A toothed belt has to slide onto its pulley from the open end and then be kept from running off that end. This part is the removable guide.

Measured from the pulley's end face:
- Toothed rim 41.75 mm across; belt back at 44.75 mm diameter.
- Recess in the face, 27 mm wide. In it, from 1.5 mm deep, lies the collar of a clamping bush. The bush's screw heads fill a 24.5 mm circle and stand 2.5 mm out of the face; they should stay within reach.
- Three M3 threads on a 33.5 mm circle, 7 mm deep.
- A fixed cover lies 3.8 mm from the face, and the housing wall is at 54 mm diameter.
- 3,000 rpm, both ways; only light side force from the belt.
- Removed at each belt change. 500 a year.

Between pulley and cover there are 3.8 mm. A 2.5 mm disc with countersunk M3 screws leaves 1.3 mm of running clearance. It is turned from 6061-T6 bar, parted off, then drilled and countersunk in a jig.

The outside is 48 mm, so the rim stands 1.6 mm above the belt's back and 3 mm from the housing wall. Outside the teeth the face slopes back by 0.5 mm, which leads the belt in instead of scraping its edge.

A spigot 26.96 mm across and 1 mm high centres the disc in the pulley's recess, so the screws only have to clamp. It stops 0.5 mm short of the bush's collar. The 25 mm bore clears the bush's screw heads and leaves them in reach with the flange in place.

CAD program (FreeCAD, mm):

```python
"""Pulley flange. Screws onto the screw pulley once the belt is on; z = 0 lies against the teeth."""

import math

import FreeCAD as App
import Part
from FreeCAD import Vector

SLIP = 0.04  # off a spigot that is pushed in by hand
LEAD_IN = 0.5
CLEARANCE = {2: 2.4, 3: 3.4, 4: 4.5, 5: 5.5, 8: 9}
SUNK_HEAD = 2.24  # ISO 10642: head over thread
PULLEY_D = 41.75
CHEEK_D = 48
CHEEK_FLARE = 0.5
CHEEK_T = 2.5
CHEEK_BORE = 25
CHEEK_SPIGOT = 1
CHEEK_CIRCLE = 33.5
CHEEK_ANGLES = (0, 120, 240)
RECESS_D = 27


def polar(radius, angle):
    return radius * math.cos(math.radians(angle)), radius * math.sin(math.radians(angle))


def half_section(*points):
    """Half the section of a round piece, from (diameter, z) points."""
    corners = [Vector(d / 2, 0, z) for d, z in points]
    return Part.Face(Part.makePolygon(corners + corners[:1]))


def flange_points():
    """The belt's side of the pulley flange from its bore outward: spigot, seat and flare."""
    spigot = RECESS_D - SLIP
    return [(spigot - LEAD_IN, CHEEK_SPIGOT), (spigot, CHEEK_SPIGOT - LEAD_IN / 2), (spigot, 0), (PULLEY_D, 0), (CHEEK_D, -CHEEK_FLARE)]


section = half_section((CHEEK_BORE, CHEEK_SPIGOT), *flange_points(), (CHEEK_D, -CHEEK_T), (CHEEK_BORE, -CHEEK_T))
flange = section.revolve(Vector(0, 0, 0), Vector(0, 0, 1), 360)

head_radius = SUNK_HEAD * 3 / 2
for a in CHEEK_ANGLES:
    base = Vector(*polar(CHEEK_CIRCLE / 2, a), -CHEEK_T)
    flange = flange.cut(Part.makeCylinder(CLEARANCE[3] / 2, CHEEK_T + CHEEK_SPIGOT, base))
    # 90 degree countersink: as high as its radius
    flange = flange.cut(Part.makeCone(head_radius, 0, head_radius, base))

result = flange
Part.show(result)
```
